Cables cross a robot's elbow through the middle of a hollow, grease-filled gear unit. Design the sleeve that keeps cables and grease apart. It is fixed to the lower arm while the forearm turns round it. Distances are in mm from its seat on the arm's inner floor.

- Seat: a machined flat of Ø88, with a bore of Ø56, 17 deep, and four M5 threads on Ø71.
- Beyond the seat, the gear unit has a bore of Ø60 as far as 154. From 64 on it turns.
- A rubber lip seal for a Ø55 shaft sits from 156.5 to 164.5 in the turning part. It slides on at assembly.
- The turning part ends at 171.
- The cable bundle is Ø30 and twists with the elbow, at up to 175°/s.
- Grease must not creep past the seat either.
- 400 are needed each year.

Everything here is round, so the tube is turned from hollow bar. C45 gives the seal a firm land, and the sliding speed is only 3.05 × 27.5 = 84 mm/s, so I leave it unhardened. Turning alone won't do there, as the tool's fine spiral can pump grease under the lip: from 155 to 165.5 the tube is plunge-ground to Ra 0.2–0.8 µm.

The outside is Ø55, as the seal wants, which leaves 2.5 mm to the turning gears. A bore of 48 gives the Ø30 bundle 9 mm all round and still leaves a wall of 3.5 mm. Both mouths have a 1.5 mm chamfer, because the cables move there.

A flange of Ø84 × 6 takes the four M5 screws. Below it a pilot of Ø56, 16 long, centres the tube in the arm, and an O-ring in its middle stops the grease. The wall under that groove is 2.4 mm.

The tube ends at 169, short of the casing's face. Its last 3.5 mm taper by 1 mm in radius, so the seal's lip rides up without being folded.

The part in OpenSCAD (millimetres):

```openscad
// Elbow tube.

$fn = 192;

PILOT_PLAY = 0.04;  // comes off a spigot
GROOVE_DEPTH = 1.6;
GROOVE_WIDTH = 2.7;
CLEARANCE = 5.5;  // M5

SEAL_LEAD = [3.5, 1];  // length and rise of the cone that leads a lip onto its land

// Tube that leads the harness through a hollow reducer; lengths are from the seat of its flange.
d = 55;
bore = 48;
end = 169;
flange = 84;
flange_thick = 6;
pilot = 56;
pilot_length = 16;
circle_d = 71;

edge = 1;       // chamfer on the flange
lead = 1.5;     // lead-ins at the mouths of the bore
eps = 0.01;

module tube_profile() {
    pilot_r = (pilot - PILOT_PLAY) / 2;
    polygon([
        // outside
        [flange / 2 - edge, -flange_thick],
        [flange / 2, -flange_thick + edge],
        [flange / 2, -edge],
        [flange / 2 - edge, 0],
        [pilot_r, 0],
        [pilot_r, pilot_length],
        [d / 2, pilot_length],
        [d / 2, end - SEAL_LEAD[0]],
        [d / 2 - SEAL_LEAD[1], end],
        // inside
        [bore / 2 + lead, end],
        [bore / 2, end - lead],
        [bore / 2, -flange_thick + lead],
        [bore / 2 + lead, -flange_thick]
    ]);
}

module o_ring_groove(pilot, z) {
    translate([pilot / 2 - GROOVE_DEPTH, z - GROOVE_WIDTH / 2])
        square([GROOVE_DEPTH + 0.5, GROOVE_WIDTH]);
}

module tube_holes() {
    for (a = [45 : 90 : 315])
        rotate([0, 0, a])
            translate([circle_d / 2, 0, -flange_thick - eps])
                cylinder(d = CLEARANCE, h = flange_thick + 1 + eps);
}

difference() {
    rotate_extrude()
        difference() {
            tube_profile();
            o_ring_groove(pilot, pilot_length / 2);
        }
    tube_holes();
}
```
